If the control fails, the travelling bridge of a large router runs into a rubber damper at the rear of each wall. This part holds the damper at the right distance from the wall's stop plate.

Measured from the stop plate's face:
- The bridge's end face stands at 135 mm when its working travel ends.
- The damper is 30 mm high and 34 mm in diameter, with an M8 stud 10 mm long. The bridge must first touch it 7 mm beyond the working travel.
- The stop plate is 15 mm steel with one 9 mm hole on the damper's axis.

A moving cover frame, 4 mm thick, sits on the bridge's end face and passes over the damper through an opening 45 mm wide. The damper stops up to 87 J in 14 mm; allow a peak of 10 kN along the axis. 60 are needed a year, for a dusty workshop.

The length follows from the stack: 135 - 30 - 7 = 98 mm. The rest is a plain strut.

I saw it from 30 mm bright round S235 and blacken it. At 10 kN the weakest section, round the 8 mm thread, has 657 mm² and sees 15 MPa. Strength would allow a thinner bar, but the damper needs a seat. At 30 mm only the outer 2 mm of its base overhangs, and the cover frame stays clear of the post: with the damper pressed in by 14 mm, it stops 135 - 7 - 14 - 4 = 110 mm from the stop plate, 12 mm short of the post. Even if it came further, the post would pass the 45 mm opening with 7.5 mm all round.

Each end has a blind M8 thread 18 mm deep on the axis. One takes a screw through the stop plate, the other the damper's 10 mm stud. Both ends are alike, so the post can't be fitted the wrong way round.

The model, in build123d:

```python
"""Rear buffer post."""

from collections import namedtuple
from build123d import *

UP = (0, 0, 1)
DOWN = (0, 0, -1)
HIGH = (Align.CENTER, Align.CENTER, Align.MAX)
SIDES = (-1, 1)
PITCH = {3: 0.5, 4: 0.7, 5: 0.8, 6: 1, 8: 1.25, 10: 1.5, 12: 1.75, 16: 2, 24: 3}
CLEAR = {3: 3.2, 4: 4.5, 5: 5.5, 6: 6.6, 8: 9, 10: 11, 12: 13.5, 16: 17.5}
SPOTFACE = {5: 10, 6: 11, 8: 15, 10: 18, 16: 34}
LEAD_IN = 0.5
REAM_STOCK = 0.15
Y_TRAVEL = 4000
Y_SHIFT = 85  # the middle of the Y travel lies so far behind the walls' middle, which keeps the cutter over the table
LENGTH = 4900
BUFFER_H = 30
OVERRUN = 7
BUFFER_POST_D = 30
CARRIAGE_ENDS = {-1: -300, 1: 230}
BUFFER_POST_L = {e: (LENGTH - Y_TRAVEL) / 2 - e * (Y_SHIFT + CARRIAGE_ENDS[e]) - BUFFER_H - OVERRUN for e in SIDES}
Holes = namedtuple("Holes", "kind size at out depth sink pitch blind", defaults=(0, None, False))


def tapped(size, at, out, depth, pitch=None, blind=False):
    return Holes("tap", size, at, out, depth, 0, pitch or PITCH[size], blind)


def width_of(holes):
    return CLEAR[holes.size] if holes.kind in ("clear", "sunk") else holes.size


def pilot_depth(holes):
    return holes.depth + 3 * (holes.pitch or 0)


def drill(table):
    """Cuts a table of holes into the part that is being built."""
    for holes in table.values():
        radius = width_of(holes) / 2
        with Locations(*[Plane(point, z_dir=holes.out).location for point in holes.at]):
            Cylinder(radius, holes.depth, align=HIGH, mode=Mode.SUBTRACT)
            if holes.sink:
                Cylinder(SPOTFACE[holes.size] / 2, holes.sink, align=HIGH, mode=Mode.SUBTRACT)
            if holes.kind == "tap" and holes.blind:
                Cylinder(radius - holes.pitch / 2, pilot_depth(holes), align=HIGH, mode=Mode.SUBTRACT)
            if holes.kind == "ream" and holes.blind:
                with Locations((0, 0, -holes.depth)):  # the drill's point
                    Cone(0, radius - REAM_STOCK, 0.6 * (radius - REAM_STOCK), align=HIGH, mode=Mode.SUBTRACT)
            if holes.kind in ("ream", "bore"):
                Cone(radius - 1, radius + LEAD_IN, 1 + LEAD_IN, align=HIGH, mode=Mode.SUBTRACT)


def disc(diameter, z0, z1, mode=Mode.ADD):
    with Locations((0, 0, (z0 + z1) / 2)):
        Cylinder(diameter / 2, abs(z1 - z0), mode=mode)


def buffer_post_holes(length):
    return {"screw": tapped(8, [(0, 0, 0)], DOWN, 18, blind=True), "buffer": tapped(8, [(0, 0, length)], UP, 18, blind=True)}


FRONT_BUFFER_POST_HOLES, REAR_BUFFER_POST_HOLES = (buffer_post_holes(BUFFER_POST_L[e]) for e in SIDES)
length = BUFFER_POST_L[1]
holes = REAR_BUFFER_POST_HOLES

with BuildPart() as post:
    disc(BUFFER_POST_D, 0, length)
    drill(holes)

result = post.part
```
